Four feet carry the bed of a welding positioner, two under each long side. The side member above each foot is a steel box tube, 80 mm wide, that runs well past the foot at both ends.

Each foot has two jobs. It lets the fitter set the bed level on an uneven concrete floor, and it takes one M16 floor anchor that then holds the bed. Both must be reached from above with the bed in place. The foot may stand out at most 100 mm beyond the tube's outer face, where the operator walks.

If the bed rocks onto three feet, one may carry 3.5 kN. Left and right feet should be interchangeable if possible. Quantity: 800 a year, painted with the bed.

Anchor and levelling screw both have to clear the tube, so the foot is a flat plate that reaches out from under it. It is laser cut from 15 mm S235, 120 x 200 mm with 8 mm corners, and is welded with 80 mm showing outside.

A 17.5 mm hole takes the anchor, and an M12 thread beside it takes the levelling screw. They sit 44 mm apart and 45 mm from the tube's face, which leaves room for a spanner. With the whole 3.5 kN on the levelling screw, the plate bends at the tube's edge by 3,500 x 45 = 158 N m. Over 120 x 15² / 6 = 4,500 mm³ that gives 35 MPa.

Both holes go right through and the plate is flat, so turning it over makes the opposite hand. One part serves all four corners. Tumbling breaks the edges before welding.

The model, in build123d:

```python
"""Bed foot."""

from build123d import *

CLEAR = {3: 3.4, 4: 4.5, 5: 5.5, 6: 6.6, 8: 9, 10: 11, 12: 13.5, 16: 17.5}  # ISO 273 medium
FOOT = (120, 200, 15)
DOWN = (Align.CENTER, Align.CENTER, Align.MAX)


def both(v):
    return (-v, v)


def holes(places, d, depth):
    """Holes that go in against each place's z."""
    with Locations(*places):
        Cylinder(d / 2, depth, align=DOWN, mode=Mode.SUBTRACT)


def block(xs, ys, zs, r=0, mode=Mode.ADD, place=Location()):
    """A block between the given faces, its upright edges rounded by r."""
    with BuildSketch(mode=Mode.PRIVATE) as plan:
        with Locations((sum(xs) / 2, sum(ys) / 2)):
            RectangleRounded(xs[1] - xs[0], ys[1] - ys[0], r) if r else Rectangle(xs[1] - xs[0], ys[1] - ys[0])
    extrude(place * Pos(0, 0, zs[0]) * plan.sketch, zs[1] - zs[0], mode=mode)


def plate(length, width, t, r=0):
    block(both(length / 2), both(width / 2), (0, t), r)


with BuildPart() as foot:
    plate(*FOOT, 8)
    holes([Pos(22, 35 - FOOT[1] / 2, FOOT[2])], CLEAR[16], FOOT[2])  # anchor
    holes([Pos(-22, 35 - FOOT[1] / 2, FOOT[2])], 12, FOOT[2])  # levelling thread

result = foot.part
```
